A fabric sleeve is stretched over our robot's elbow and must not rub on the two cord pulleys. Design one cap that fits both; on one side it also carries the joint's angle sensor.

Datum: the pulley's outer face and axis. The pulley is 64 mm across, with two M2.5 threads 22 mm either side of the axis. A magnet on the axis stands 1 mm proud.

The sensor board is 26 mm across and 1 mm thick, with two 2.4 mm holes 10 mm either side of the axis, on the same line as the threads. Its inner face must lie 3 mm from the pulley. A plug on its outer face is 2.9 mm high, and a 2.5 mm cable leaves it square to that line.

Stay within 11 mm of the pulley's face and 32 mm radius. Nothing may snag the fabric. Two per arm, 100 a year.

The cap is a thin dish with pillars inside, needed a hundred times a year, so it is printed in PA12 powder: light, and without a mould.

It has a 31 mm radius, a height of 10.2 mm and a 1.2 mm wall. An 8 mm round on the outer edge lets the sleeve slide over it.

Two pillars stand over the pulley's threads. The screws' heads sink into 5.2 mm counterbores and bear on 2 mm of plastic, well below the fabric. Small feet under the pillars touch the pulley, while the rim stays 0.3 mm off it, so the cap sits on its screws and can't rock on the rim.

Two thinner pillars end 4 mm from the pulley. The 1 mm board is screwed against them, which puts its inner face at 3 mm. Their 1.8 mm pilots take tapping screws. A slot 3.2 mm wide and 6.9 mm high lets the plug's cable out.

The mouths of the two counterbores and the slot's outer edges have a 0.5 mm round. Left sharp, they could catch the stretched sleeve, most of all at the slot's top, where the leaning wall would end in a 54° edge. That top is a half circle, so the round runs on without a corner.

The part in CadQuery (millimetres):

```python
"""Elbow cap."""

import cadquery as cq

SENSOR_T = 1
SENSOR_PITCH = 20
SENSOR_PLUG_H = 2.9
R, HEIGHT, ROUND, BOARD = 31, 10.2, 8, 3
SCREWS = [(0, 22), (0, -22)]
GUARD_WALL = 1.2
SCREW_CLEARANCE = 2.9
SENSOR_SPOTS = [(0, SENSOR_PITCH / 2), (0, -SENSOR_PITCH / 2)]
CAP_FLOOR, CAP_NOTCH = 2, 3.2  # under the heads of a cap's screws; where the sensor's lead leaves
MOUTH_ROUND = 0.5  # where counterbores and slot open toward the sleeve

outside = (
    cq.Workplane("XY", origin=(0, 0, 0.3))
    .circle(R)
    .extrude(HEIGHT - 0.3)
    .faces(">Z")
    .edges()
    .fillet(ROUND)
    .rotate((0, 0, 0), (0, 0, 1), 180)  # turned, so that its seam lies opposite the slot
)

screw_posts = cq.Workplane("XY").pushPoints(SCREWS).circle(3.8).extrude(HEIGHT)
sensor_plane = cq.Workplane("XY", origin=(0, 0, BOARD + SENSOR_T))
sensor_posts = sensor_plane.pushPoints(SENSOR_SPOTS).circle(2.5).extrude(HEIGHT)
room = (
    cq.Workplane("XY")
    .circle(R - GUARD_WALL)
    .extrude(HEIGHT - GUARD_WALL)
    .faces(">Z")
    .edges()
    .fillet(ROUND - GUARD_WALL)
    .cut(screw_posts)
    .cut(sensor_posts)
)

feet = cq.Workplane("XY").pushPoints(SCREWS).circle(3).extrude(1)
slot = (
    cq.Workplane("YZ")
    .slot2D(2 * (BOARD + SENSOR_T + SENSOR_PLUG_H), CAP_NOTCH, 90)
    .extrude(2 * R)
)
board_pilots = (
    cq.Workplane("XY", origin=(0, 0, BOARD + SENSOR_T))
    .pushPoints(SENSOR_SPOTS)
    .circle(1.8 / 2)
    .extrude(min(HEIGHT - BOARD - SENSOR_T - 0.5, 6.5))
)

piece = (
    outside.cut(room)
    .union(feet)
    .cut(slot)
    .faces(">Z")
    .workplane(origin=(0, 0, 0))
    .pushPoints(SCREWS)
    .cboreHole(SCREW_CLEARANCE, 5.2, HEIGHT - CAP_FLOOR)
    .cut(board_pilots)
)

# The mouths are the edges that lie on the outer skin, but not on the skin's own edges.
skin, skin_edges = outside.faces("not <Z").vals(), outside.edges().vals()


def touches(shapes, spot):
    return min(shape.distance(spot) for shape in shapes) < 0.01


def is_mouth(edge):
    spot = cq.Vertex.makeVertex(*edge.positionAt(0.5).toTuple())
    return touches(skin, spot) and not touches(skin_edges, spot)


result = piece.edges().filter(is_mouth).fillet(MOUTH_ROUND)
```
